- Keeps hands and loose leads off a moving roller chain when the machine's hood is open.
- Datum: the chain's middle plane, and the top of the steel rail beside it.
- The chain is 14.3 mm wide. Its upper run reaches 74 mm above the rail's top.
- The rail's edge is 17 mm outboard of the datum plane, rounded to 6 mm. Two M5 nuts sit in the rail 42 mm outboard, 160 mm apart.
- A second chain climbs past on the inboard side. Its near face is 19 mm from the datum plane.
- Along the chain there are 204 mm free between a chain rider's plate and a bearing foot. The two nuts lie in the middle of that length. The chain's sprockets are 400 mm apart, one beyond the rider's plate and one beside the bearing.
- Load: a hand leaning on it. Damp air, some salt.
- 400 a year.

Nothing loads this guard but a hand, so 1 mm DC01 is enough, laser-cut, folded twice and zinc-plated against the damp.

The section is a Z. The foot lies outboard on the rail, with two 5.5 mm holes for the M5 screws. The web stands 20 mm from the chain's middle plane, which leaves 12 mm to the chain's side. The top flange turns inboard, 6 mm above the upper run.

That flange is 32 mm wide. It covers the chain's full width and ends 12 mm past its middle plane, so the climbing chain still passes with 7 mm to spare. A wider cover would soon foul it.

The length is 190 mm, which fits between rider plate and bearing foot with about 7 mm at each end.

That is too short to keep hands off a running chain. Of the 400 mm between the sprockets, 210 mm stay bare, and so do the sprockets themselves, where the chain can draw a finger in; the inboard side is open too. So the designer of the tub, which the hood closes, is asked for a label on each of its side walls, 100 mm wide and 50 mm high, just below the hood's middle screw: isolator off, its key out and both brakes set before the hood is lifted. The chain then stands still whenever a hand can reach it, and nobody can start it by radio while the fitter has the key. This holds only if the label is heeded.

CAD program (CadQuery, mm):

```python
"""Rear guard. x points outboard from the middle of the web, which is 20 mm outboard of the chain's middle plane; z points up from the rail's top."""

import cadquery as cq

CLEAR = {3: 3.2, 4: 4.5, 5: 5.5, 6: 6.6, 8: 9, 10: 11}
TYRE_D = 335
AXLE_Z = TYRE_D / 2
BLOCK_H = 33.3
OUTER_X = 270
RAIL_TOP = AXLE_Z - BLOCK_H
GUARD_T = 1
GUARD_X = 248
GUARD_TOP = 215
REAR_COVER = 32
GUARD_L = 190
GUARD_FOOT = 34
GUARD_SCREWS = 160
SIDES = (1, -1)

# the inside radius is one thickness
r_in, r_out = GUARD_T, 2 * GUARD_T
top = GUARD_TOP - RAIL_TOP

sheet = (
    cq.Workplane("XZ")
    .moveTo(-REAR_COVER, top)
    .hLineTo(GUARD_T / 2 - r_out)
    .tangentArcPoint((r_out, -r_out))
    .vLineTo(GUARD_T + r_in)
    .tangentArcPoint((r_in, -r_in))
    .hLineTo(GUARD_FOOT)
    .vLineTo(0)
    .hLineTo(r_out - GUARD_T / 2)
    .tangentArcPoint((-r_out, r_out))
    .vLineTo(top - GUARD_T - r_in)
    .tangentArcPoint((-r_in, r_in))
    .hLineTo(-REAR_COVER)
    .close()
    .extrude(GUARD_L / 2, both=True)
)

result = (
    sheet.copyWorkplane(cq.Workplane("XY", origin=(0, 0, GUARD_T)))
    .pushPoints([(OUTER_X - GUARD_X, e * GUARD_SCREWS / 2) for e in SIDES])
    .hole(CLEAR[5])
)
```
